A small robot carries its batteries on the front face of a carriage that moves up and down and tilts a little. Design the holder.

Datum: the middle of the carriage's lower edge. The face has pilot holes for 3.5 mm wood screws 52 mm to each side, 11 and 58 mm up. There is room for 69 mm to each side, 80 mm forward and, for the holder itself, 75 mm up. Above that the packs may stand free.

It holds:
- a battery, 42 × 48 × 150 mm, 620 g, in the middle; it may warm to 60 °C before the robot cuts it off
- a power bank, 20 × 48 × 110 mm, 130 g, centred 34 mm to the left
- a circuit board, 36 × 56 mm, on the right, with screw holes in two opposite corners, 27 × 47 mm apart; its plugs are pushed in from above
- a film thermistor, 12 × 4 × 0.5 mm, on 2 mm foam, which must touch the battery

A 20 mm strap, 1.5 mm thick, goes round both packs. They are lifted out by hand for every charge. Quantity: one.

Both packs leave upward, so this is an open box, 130 × 65 × 64 mm, printed in PETG on its floor. The walls are 3 mm and the back, which carries the screws, 4 mm.

PLA is the wrong plastic here: it softens at about 55 to 60 °C, and the battery may reach 60 °C with the strap pulling on the back wall. PETG stays firm to about 70 °C.

A nest 23 mm high holds the feet of the packs with 0.5 mm of play, and a taller rib keeps them apart. The strap holds them higher up, at 46 mm. It passes through two slots in the back wall and lies in a recess 1.7 mm deep behind it, so the tray still sits flat on the carriage.

The same strap presses the battery to the thermistor. The foam's pocket is 1.9 mm deep for a stack of 2.5 mm, which squeezes the foam by 0.6 mm. A groove leads the wire out behind the pack.

The board stands on two screw bosses, with two plain rests under its free corners against the push of the plugs. Holes of 12 mm in the front wall let a screwdriver reach the four countersunk screws; the upper two are open at the top. The lower right screw goes in before the board, which then stands in the screwdriver's way.

CAD program (build123d, mm):

```python
"""Battery tray, printed in PETG: the battery may warm to 60 °C."""

from functools import cache
from build123d import *

UP = (0, 0, 1)
RIGHT = (1, 0, 0)
FORE = (0, 1, 0)
SIDES = (1, -1)  # right then left, or front then rear
CUT = Mode.SUBTRACT
WOOD_D = 3.5
WOOD_CLEAR = 4
TAPPING_PILOT = 2.3
FIT, LEAD_IN = 0.2, 0.6  # play of a piece that is pushed into a print, and the chamfer that leads it in
TRAY_X, TRAY_L, TRAY_H, TRAY_WALL, TRAY_BACK = 65, 65, 64, 3, 4
TRAY_HOLES = [(s * 52, z) for s in SIDES for z in (11, 58)]
BATTERY, BANK, BANK_X, NEST_H = (42, 48, 150), (20, 48, 110), -34, 26
STRAP_X, STRAP_Z, STRAP_W, STRAP_T = (BANK_X - BANK[0] / 2, BATTERY[0] / 2), 46, 20, 1.5  # round both packs and through the tray's back wall
SENSOR_AT, SENSOR, SENSOR_PAD, PAD_SQUEEZE, SENSOR_LEAD = (6, 30), (12, 4, 0.5), (12, 5, 2), 0.6, 1.6  # film thermistor on foam in the back wall, where the strap draws the pack
POWER_AT = (43, 33, 7)
POWER_HOLES = [(-13.5, -23.5), (13.5, 23.5)]
POWER_RESTS = [(15.5, -25.5), (-15.5, 25.5)]  # under the free corners, against the push of the plugs
PCB_T = 1.6


def spot(x, y, z, out=UP, along=None):
    """A place whose z axis points out of the face that it lies on."""
    return Location(Plane((x, y, z), along or (RIGHT if out[0] == 0 else FORE), out))


def slab(x0, x1, y0, y1, z0, z1, mode=Mode.ADD):
    with Locations(((x0 + x1) / 2, (y0 + y1) / 2, (z0 + z1) / 2)):
        Box(abs(x1 - x0), abs(y1 - y0), abs(z1 - z0), mode=mode)


def boss(places, d, height):
    with Locations(*places):
        Cylinder(d / 2, height, align=(Align.CENTER, Align.CENTER, Align.MIN))


def drill(places, d, depth):
    with Locations(*places):
        Cylinder(d / 2, depth, align=(Align.CENTER, Align.CENTER, Align.MAX), mode=CUT)


def countersink(places, depth, d=WOOD_CLEAR, head=2 * WOOD_D):
    drill(places, d, depth)
    with Locations(*places):
        Cone(d / 2, head / 2, (head - d) / 2, align=(Align.CENTER, Align.CENTER, Align.MAX), mode=CUT)


def pocket(outline, depth):
    """A pocket with a lead-in; its outline is sketched at the lead-in's foot."""
    extrude(outline, LEAD_IN - depth, mode=CUT)
    extrude(outline, LEAD_IN, taper=-45, mode=CUT)


def square_pocket(place, w, h, depth):
    with BuildSketch(Plane(place).offset(-LEAD_IN)) as outline:
        Rectangle(w + FIT, h + FIT)
    pocket(outline.sketch, depth)


def lifted(places, by):
    return [p * Pos(0, 0, by) for p in places]


def within(frames, places):
    return [f * p for f in frames for p in places]


TRAY_SCREWS = [spot(x, TRAY_BACK, z, FORE) for x, z in TRAY_HOLES]
SENSOR_SEAT = spot(SENSOR_AT[0], TRAY_BACK, SENSOR_AT[1], FORE)
POWER_SCREWS = within([Pos(POWER_AT)], [spot(x, y, PCB_T) for x, y in POWER_HOLES])


@cache
def make_battery_tray():
    inner = TRAY_X - TRAY_WALL
    with BuildPart() as part:
        slab(-TRAY_X, TRAY_X, 0, TRAY_L, 0, TRAY_H)
        chamfer(part.edges().filter_by(Axis.Z).group_by(Axis.Y)[-1], 2.5)
        slab(-inner, inner, TRAY_BACK, TRAY_L - TRAY_WALL, TRAY_WALL, TRAY_H, CUT)
        (left, right), front, band = STRAP_X, TRAY_BACK + BATTERY[1], (STRAP_Z - STRAP_W / 2 - 0.5, STRAP_Z + STRAP_W / 2 + 0.5)
        slab(left - 2.5, right + 2.5, TRAY_BACK, front + 2.5, TRAY_WALL, NEST_H)  # nest for both packs
        slab(BANK_X, 0, TRAY_BACK, front - 4, TRAY_WALL, band[1])
        for x, w in ((0, BATTERY[0]), (BANK_X, BANK[0])):
            slab(x - w / 2 - 0.5, x + w / 2 + 0.5, TRAY_BACK, front + 0.5, TRAY_WALL, TRAY_H, CUT)
        slab(left, right, 0, STRAP_T + FIT, *band, CUT)  # the strap's way behind the wall
        for x, s in zip((right, left), SIDES):
            slab(x - s, x + s * (STRAP_T + 0.5), 0, TRAY_BACK, *band, CUT)
        sunk, (x, z) = SENSOR[2] + SENSOR_PAD[2] - PAD_SQUEEZE, SENSOR_AT
        square_pocket(SENSOR_SEAT, *SENSOR_PAD[:2], sunk)
        slab(x, right + 8, TRAY_BACK - sunk, TRAY_BACK, z - SENSOR_LEAD / 2 - FIT, z + SENSOR_LEAD / 2 + FIT, CUT)  # the thermistor's lead passes behind the pack
        boss([Pos(POWER_AT[0] + x, POWER_AT[1] + y, TRAY_WALL) for x, y in POWER_HOLES], 7, POWER_AT[2] - TRAY_WALL)
        boss([Pos(POWER_AT[0] + x, POWER_AT[1] + y, TRAY_WALL) for x, y in POWER_RESTS], 4, POWER_AT[2] - TRAY_WALL)
        drill(POWER_SCREWS, TAPPING_PILOT, 10)
        countersink(TRAY_SCREWS, TRAY_BACK)
        drill(lifted(TRAY_SCREWS, TRAY_L - TRAY_BACK), 12, TRAY_WALL)
        for x, z in TRAY_HOLES[1::2]:
            slab(x - 6, x + 6, TRAY_L - TRAY_WALL, TRAY_L, z, TRAY_H, CUT)
    return part.part


result = make_battery_tray()
```
